Wall of a table holder that carries a hot oval dish by its collar. Heights are from the table, plan sizes from the oval's centre.
- Dish: body 204 x 144 mm under the collar, tapering straight to 176 x 116 mm at its base, 24 mm up. End arcs R57 centred 45 mm either side of the middle, side arcs R132. The collar's flat underside, 218 x 158 mm, sits at 114.5 mm. Clearance 2 mm a side or more.
- Stiffening wire for the top edge: 3.2 mm, an oval hoop 210 x 150 mm inside, centred at 112 mm.
- Handle brackets, one outside each end: back 9.5 mm high, centred at 104.2 mm, curved to R60. Three 3.2 mm holes, at 0 and ±21° about the end arc's centre.
- Feet: four tabs inside, at the ends of both axes, 16 mm wide, from 20 to 30 mm up.
- Loads: 140 N from the dish, 100 N of it from hands that lean on the lid, 73 N at a foot, 50 N on a handle 24 mm out.
- Air must pass, a 5 mm rod must not.
- Washed by hand; 20,000 a year.

The wall must be thin, airy and easy to form into an oval, so I take half-hard brass strip, 0.91 mm, and nickel plate it after forming against damp. Its outer face follows the dish's arcs 3 mm out, at R60 and R135.

The openings are pierced flat at one even pitch, 7.46 mm, so a single indexing die does all the columns. The largest is 3.8 mm wide and stops the rod. Apart from the brackets' rivet holes, piercing ends at 98 mm and starts at 32 mm, which leaves solid metal behind the bracket backs and the feet's tabs.

The ends join in a joggled lap, 8 mm wide and brazed, at the rear and clear of feet and brackets. The joggle keeps the outside nearly flush.

The top edge is curled outward through 308° round the wire, until it all but touches the wall. The 5 mm bead gives the collar a smooth crest at 114.5 mm, and the dish 2.45 mm of clearance, except at the top of the lap, where just under 2 mm is left. That is 0.05 mm short of the need: before the band is made, the lap must be cut to end at 108 mm instead of 109, which leaves 2.1 mm. The model still has the lap ending at 109 mm. Three fine lines decorate the upper border.

CAD program (build123d, mm):

```python
"""Band."""

from math import atan2, degrees, radians
from build123d import *

END_R, SIDE_R = 60, 135
END_X, SIDE_Y = 45, 60  # the arcs' centres
BAND_T, BAND_Z = 0.91, 20
BEAD_Z, BEAD_CURL = 112, 308
WIRE_D = 3.2
SEAM_COLUMN, JOGGLE, LAP, LAP_Z = 11, 4.8, 8, 109  # a brazed lap at the rear, between two feet
LINES, LINE_Z, LINE_PITCH, LINE_W, LINE_DEPTH = 3, 103.5, 1.8, 0.5, 0.1
COLUMNS, ROWS, ROW_Z, ROW_PITCH = 76, 7, 36, 9.7
TALL, FLAT = (3.8, 1.5, 1.9, 0.9, 0.25, 0), (2.8, 1.0, 1.3, 1.0, -0.05, 0.35)
RIVET_HOLE = 3.2
ARM_Z = 104.2
RIVET_ANGLE = 21
END_ANGLE = degrees(atan2(SIDE_Y, END_X))  # half of an end arc
END_MID, SIDE_MID = END_R - BAND_T / 2, SIDE_R - BAND_T / 2
END_RUN = radians(END_ANGLE) * END_MID
GIRTH = 4 * (END_RUN + radians(90 - END_ANGLE) * SIDE_MID)
PITCH = GIRTH / COLUMNS
SEAM = SEAM_COLUMN * PITCH + (JOGGLE + LAP) / 2  # where the inner end of the strip starts to step in
TALL_AT = [((SEAM_COLUMN + c + 0.5) * PITCH, ROW_Z + r * ROW_PITCH) for c in range(1, COLUMNS - 1) for r in range(ROWS)]
FLAT_AT = [((SEAM_COLUMN + c) * PITCH, ROW_Z + (r + 0.5) * ROW_PITCH) for c in range(2, COLUMNS - 1) for r in range(ROWS - 1)]  # none on the seam
RIVETS_AT = [(end + s * radians(RIVET_ANGLE) * END_MID, ARM_Z) for end in (0, GIRTH / 2) for s in (-1, 0, 1)]


def round_oval(section):
    """A section carried once round the oval."""
    arcs = [((END_X, 0), END_R, -END_ANGLE, 2 * END_ANGLE), ((0, -SIDE_Y), SIDE_R, END_ANGLE, 180 - 2 * END_ANGLE)]
    with BuildPart() as ring:
        for turn in (0, 180):
            for centre, r, start, angle in arcs:
                place = Rot(Z=turn) * Pos(*centre) * Rot(Z=start)
                revolve((place * Plane.XZ.location * Pos(r, 0) * section).faces(), Axis.Z.located(place), angle)
    return ring.part


def on_band(run, z):
    """The plane that touches the middle of the sheet there, facing outward."""
    end = round(run / (GIRTH / 2))
    run -= end * GIRTH / 2
    if abs(run) <= END_RUN:
        place = Pos(END_X, 0) * Rot(Z=degrees(run / END_MID)) * Pos(END_MID, 0, z)
    else:
        side = 1 if run > 0 else -1
        place = Pos(0, -side * SIDE_Y) * Rot(Z=side * 90 + degrees((run - side * GIRTH / 4) / SIDE_MID)) * Pos(SIDE_MID, 0, z)
    return Rot(Z=180 * end) * place * Plane.YZ.location


def opening(tip, shoulder, across, waist, bulge, tip_r):
    """An upright, pointed opening with a pinched waist."""
    with BuildSketch() as shape:
        with BuildLine():
            SagittaArc((0, tip), (across, shoulder), bulge)
            ThreePointArc((across, shoulder), (waist, 0), (across, -shoulder))
            SagittaArc((across, -shoulder), (0, -tip), bulge)
            mirror(about=Plane.YZ)
        make_face()
        if tip_r:
            fillet([v for v in shape.vertices() if abs(v.Y) > shoulder + tip_r], tip_r)
    return shape.sketch


TALL_SHAPE, FLAT_SHAPE = opening(*TALL), opening(*FLAT).rotate(Axis.Z, 90)


def pierced_band(section):
    """The closed band of that section, with its lap, its openings and the brackets' rivet holes."""
    def at_seam(run, out):  # past the seam, and outward from the middle of the sheet in thicknesses
        return tuple((on_band(SEAM - run, 0) * Pos(Z=out * BAND_T)).position)[:2]

    patterns = [(TALL_SHAPE, TALL_AT), (FLAT_SHAPE, FLAT_AT), (Circle(RIVET_HOLE / 2), RIVETS_AT)]
    punches = [(extrude(shape, 1.5 * BAND_T, both=True), places) for shape, places in patterns]
    with BuildPart() as band:
        add(round_oval(section))
        # The inner end lies behind the outer one, and its joggle shows as a groove; the braze makes them one solid
        for corners, mode in (([(0, 0), (0, -0.45), (JOGGLE, -1.5), (JOGGLE + LAP, -1.5), (JOGGLE + LAP, 0)], Mode.ADD),
                              ([(0, 1), (0, 0.55), (JOGGLE, -0.45), (JOGGLE, 1)], Mode.SUBTRACT)):
            with BuildSketch(Plane.XY.offset(BAND_Z)):
                Polygon(*[at_seam(*c) for c in corners], align=None)
            extrude(amount=LAP_Z - BAND_Z, dir=(0, 0, 1), mode=mode)
        add([punch.moved(on_band(*at)) for punch, places in punches for at in places], mode=Mode.SUBTRACT)
    return band.part


mid = -BAND_T / 2
with BuildSketch() as section:
    with BuildLine():
        Line((mid, BAND_Z), (mid, BEAD_Z))
        CenterArc((WIRE_D / 2, BEAD_Z), (WIRE_D + BAND_T) / 2, 180, -BEAD_CURL)
    trace(line_width=BAND_T)
    with Locations((0, LINE_Z)), GridLocations(0, LINE_PITCH, 1, LINES):
        Polygon((-LINE_DEPTH, 0), (LINE_DEPTH, -LINE_W), (LINE_DEPTH, LINE_W), align=None, mode=Mode.SUBTRACT)

result = pierced_band(section.sketch)
```
